This is the bed of an indoor linear axis, 400 a year and at most 15 kg, bolted to a flat machine frame by M8 screws from above at y=±71, x=14 to 1,614 every 200, and x=1,764, or from below into M8 threads 20 mm farther on in x than each of these (x from the motor end, y from the centreline, z from the sole). Two 15 mm rails lie at y=±54, z=12, each on thirty M4 at 60 pitch from x=54.5; screw housings stand at z=10 on M5 at x=52 and 94, y=±28.5, and x=1,790 and 1,803, y=±26, with 5 mm dowels at x=73 and 1,813 in the same rows. The motor plate at x=0, which carries the servo motor, and the end cap at x=1,825 take M4 at y=±80.5, z=52 and y=±78.5, z=10, sensors slide along y=-85 on M3 screws at z=37.5, guide blocks pass above z=16.3 out to y=±71 and come no nearer the motor end than x=29, even in a crash, wings pass above z=62, and a crash puts 6.2 kN into either housing.

Fifteen kilograms settles the material. A channel with a 9 mm floor and 10.5 mm walls weighs about 13 kg in aluminium and 38 kg in steel. Milled from solid it would start as a 50 kg billet, so it is extruded in 6063-T6 and milled only where things fit.

The rail seats are milled at z=12. One has a 3 mm shoulder to press its rail straight; the other is cut 0.5 mm clear, so that its rail can be aligned to the first.

The M8 seats lie 5 mm above the sole. With a 2 mm washer and an 8 mm head the screw ends at z=15, which is 1.3 mm under the blocks. The first pair sits at z=14 instead, above the lower end screws' threads. Its heads reach z=24, but they end at x=20.5, where the blocks never come.

The sensor slot has a 3.5 mm mouth and is 5.7 mm wide inside, so M3 nuts slide but can't turn. The sole is relieved by 1 mm in the middle and stands on two strips.

The model, in FreeCAD:

```python
"""Base."""

import math
import FreeCAD as App
import Part
from FreeCAD import Vector

PITCH = {3: 0.5, 4: 0.7, 5: 0.8, 6: 1, 8: 1.25}  # ISO 261 coarse
TAP_DRILL = {3: 2.5, 4: 3.3, 5: 4.2, 6: 5, 8: 6.8}
CLEAR = {3: 3.4, 4: 4.5, 5: 5.5, 6: 6.6, 8: 9}  # ISO 273 medium
COUNTERBORE = {4: 8, 5: 10, 6: 11, 8: 14}
DRILL_POINT = 118
TAP_RUNOUT = 3
STROKE = 1600
HOME_X = 124.5  # middle of the carriage
RAIL_Y = 54
RAIL_Z = 12
RAIL_X = HOME_X + STROKE / 2  # its middle
RAIL_W = 15
RAIL_H = 15
RAIL_PITCH, RAIL_HOLES = 60, 30
RAIL_HOLE_XS = [(k - (RAIL_HOLES - 1) / 2) * RAIL_PITCH for k in range(RAIL_HOLES)]
BASE_L, BASE_W, BASE_H = 1825, 170, 60
SIDE_Y = BASE_W / 2
SOLE_Y, RELIEF_Y, RELIEF = 80.7, 43, 1  # it stands on two strips
SIDE_Z0, SIDE_Z1 = 12, 53  # the upright part of the side
BAND_Z0, BAND_Z1, BAND_DEEP = 18.5, 31.5, 0.5
RIM_Y0, RIM_Y1 = 78.5, 81.7
WALL_Y, WALL_Z = 74.5, 55
FLOOR_Z, LEDGE_Z, SEAT_Y = 10, 15, 46
RAIL_FLOAT = 0.5  # the second rail is aligned to the master, clear of its shoulder
SLOT_Z, SLOT_MOUTH, SLOT_LIP, SLOT_W, SLOT_DEEP = 37.5, 3.5, 1.8, 5.7, 5.5  # ISO 4032 M3 nuts slide in it and can't turn
SLOT_CHAMFER, SLOT_R = 1.1, 0.3  # at its floor, and on its lips
SOLE_R, RIM_R, WALL_ROOT_R = 1.5, 0.5, 1
MOUNT_Y, MOUNT_FIRST, MOUNT_LAST, MOUNT_PITCH = 71, 14, BASE_L - 61, 200
MOUNT_XS = [*range(MOUNT_FIRST, MOUNT_LAST, MOUNT_PITCH), MOUNT_LAST]
MOUNT_SEAT_Z, MOUNT_FIRST_SEAT_Z = 5, 14  # M8 heads on 2 mm lock washers stay under the blocks; the first pair sits above the end screws
MOUNT_SEATS = {MOUNT_FIRST_SEAT_Z: MOUNT_XS[:1], MOUNT_SEAT_Z: MOUNT_XS[1:]}
MOUNT_TAP_OFFSET, MOUNT_TAP, MOUNT_RUNOUT = 20, 10, 1.6  # M8 from below, drilled so many pitches deeper
UPPER_END_SCREW, LOWER_END_SCREW = (80.5, 52), (78.5, 10)
END_SCREWS = [(s * y, z) for y, z in (UPPER_END_SCREW, LOWER_END_SCREW) for s in (-1, 1)]
END_TAP = 12
HOUSING_SCREW_XS, HOUSING_SCREW_Y = (52, 94), 28.5
HOUSING_SCREWS = [(x, s * HOUSING_SCREW_Y) for x in HOUSING_SCREW_XS for s in (-1, 1)]
HOUSING_PINS = [(sum(HOUSING_SCREW_XS) / 2, s * HOUSING_SCREW_Y) for s in (-1, 1)]
HOUSING_PIN_D = 5
HOUSING_PIN_IN = 5
TAIL_SCREW_XS, TAIL_SCREW_Y, TAIL_PIN_X = (-35, -22), 26, -12
TAIL_SCREWS = [(x, s * TAIL_SCREW_Y) for x in TAIL_SCREW_XS for s in (-1, 1)]
TAIL_PINS = [(TAIL_PIN_X, s * TAIL_SCREW_Y) for s in (-1, 1)]
SIDES = (-1, 1)
DOWN = Vector(0, 0, -1)
AHEAD = Vector(1, 0, 0)
BACK = Vector(-1, 0, 0)


def facing(way, x, y, z):
    """A place whose z axis points that way, out of the work."""
    return App.Placement(Vector(x, y, z), App.Rotation(Vector(0, 0, 1), way))


def both_halves(half):
    """The whole outline from its +y half."""
    return [*half, *[(-y, z) for y, z in reversed(half)]]


def rounded_face(points, radii):
    """A face in the YZ plane, with radii at these points of its +y half, on both sides."""
    corners = []
    for before, point, after in zip(points[-1:] + points[:-1], points, points[1:] + points[:1]):
        corner = Vector(0, *point)
        r = radii.get((abs(point[0]), point[1]))
        if r is None:
            corners.append([corner])
            continue
        a = (Vector(0, *before) - corner).normalize()
        b = (Vector(0, *after) - corner).normalize()
        half_angle = a.getAngle(b) / 2
        setback = r / math.tan(half_angle)
        middle = corner + (a + b).normalize() * (r / math.sin(half_angle) - r)
        corners.append([corner + a * setback, middle, corner + b * setback])
    edges = []
    for corner, following in zip(corners, corners[1:] + corners[:1]):
        if len(corner) == 3:
            edges.append(Part.Arc(*corner).toShape())
        edges.append(Part.LineSegment(corner[-1], following[0]).toShape())
    return Part.Face(Part.Wire(edges))


def blind_hole(d, deep, core, beyond):
    """What a drill takes out below z = 0: d wide for deep, then the core size for a little more, then its point."""
    r = core / 2
    wide = Part.makeCylinder(d / 2, deep, Vector(0, 0, 0), DOWN)
    drilled = Part.makeCylinder(r, deep + beyond, Vector(0, 0, 0), DOWN)
    point = Part.makeCone(r, 0, r / math.tan(math.radians(DRILL_POINT / 2)), Vector(0, 0, -deep - beyond), DOWN)
    return wide.fuse([drilled, point]).removeSplitter()


def tapped(d, deep, pitches=TAP_RUNOUT):
    return blind_hole(d, deep, TAP_DRILL[d], pitches * PITCH[d])


RAIL_SCREWS = [(RAIL_X + x, s * RAIL_Y) for s in SIDES for x in RAIL_HOLE_XS]
BASE_PINS = [*HOUSING_PINS, *[(BASE_L + x, y) for x, y in TAIL_PINS]]


def base_section():
    shoulder = RAIL_Y + RAIL_W / 2
    lip, slot_floor = SIDE_Y - SLOT_LIP, SIDE_Y - SLOT_DEEP
    mouth = [(y, SLOT_Z + s * SLOT_MOUTH / 2) for s in SIDES for y in (SIDE_Y, lip)[::-s]]
    room_half = [(lip, SLOT_W / 2), (slot_floor + SLOT_CHAMFER, SLOT_W / 2), (slot_floor, SLOT_W / 2 - SLOT_CHAMFER)]
    room = [(y, SLOT_Z + s * h) for s in SIDES for y, h in room_half[::-s]]
    outline = both_halves([
        (RELIEF_Y - RELIEF, RELIEF), (RELIEF_Y, 0), (SOLE_Y, 0), (SIDE_Y, SIDE_Z0),
        (SIDE_Y, BAND_Z0), (SIDE_Y - BAND_DEEP, BAND_Z0 + BAND_DEEP), (SIDE_Y - BAND_DEEP, BAND_Z1 - BAND_DEEP), (SIDE_Y, BAND_Z1),
        *mouth[:2], *room, *mouth[2:],
        (SIDE_Y, SIDE_Z1), (RIM_Y1, BASE_H), (RIM_Y0, BASE_H), (WALL_Y, WALL_Z), (WALL_Y, LEDGE_Z),
        (shoulder, LEDGE_Z), (shoulder, RAIL_Z), (SEAT_Y, RAIL_Z), (SEAT_Y - 1, FLOOR_Z)])
    radii = {
        (SOLE_Y, 0): SOLE_R,
        (RIM_Y1, BASE_H): RIM_R,
        (RIM_Y0, BASE_H): RIM_R,
        (WALL_Y, LEDGE_Z): WALL_ROOT_R,
    }
    for point in (*mouth, room[0], room[-1]):
        radii[point] = SLOT_R
    return rounded_face(outline, radii)


base = base_section().extrude(AHEAD * BASE_L)
base = base.cut(Part.makeBox(BASE_L, RAIL_W, RAIL_H, Vector(0, -RAIL_Y - RAIL_FLOAT - RAIL_W / 2, RAIL_Z))).removeSplitter()

holes = []
for seat, xs in MOUNT_SEATS.items():
    for x in xs:
        for s in SIDES:
            holes.append(Part.makeCylinder(CLEAR[8] / 2, BASE_H, Vector(x, s * MOUNT_Y, 0)))
            holes.append(Part.makeCylinder(COUNTERBORE[8] / 2, BASE_H - seat, Vector(x, s * MOUNT_Y, seat)))
mount_tap = tapped(8, MOUNT_TAP, MOUNT_RUNOUT)
for x in MOUNT_XS:
    for s in SIDES:
        holes.append(mount_tap.transformed(facing(DOWN, x + MOUNT_TAP_OFFSET, s * MOUNT_Y, 0).toMatrix()))
for x, y in RAIL_SCREWS:  # rail bed 15: M4 through
    holes.append(Part.makeCylinder(4 / 2, BASE_H, Vector(x, y, 0)))
for x, y in [*HOUSING_SCREWS, *[(BASE_L + x, y) for x, y in TAIL_SCREWS]]:  # M5 through
    holes.append(Part.makeCylinder(5 / 2, BASE_H, Vector(x, y, 0)))
for x, y in BASE_PINS:
    holes.append(Part.makeCylinder(HOUSING_PIN_D / 2, HOUSING_PIN_IN, Vector(x, y, FLOOR_Z), DOWN))
end_tap = tapped(4, END_TAP)
for way, x in ((BACK, 0), (AHEAD, BASE_L)):
    for y, z in END_SCREWS:
        holes.append(end_tap.transformed(facing(way, x, y, z).toMatrix()))

result = base.cut(holes).removeSplitter()
Part.show(result)
```
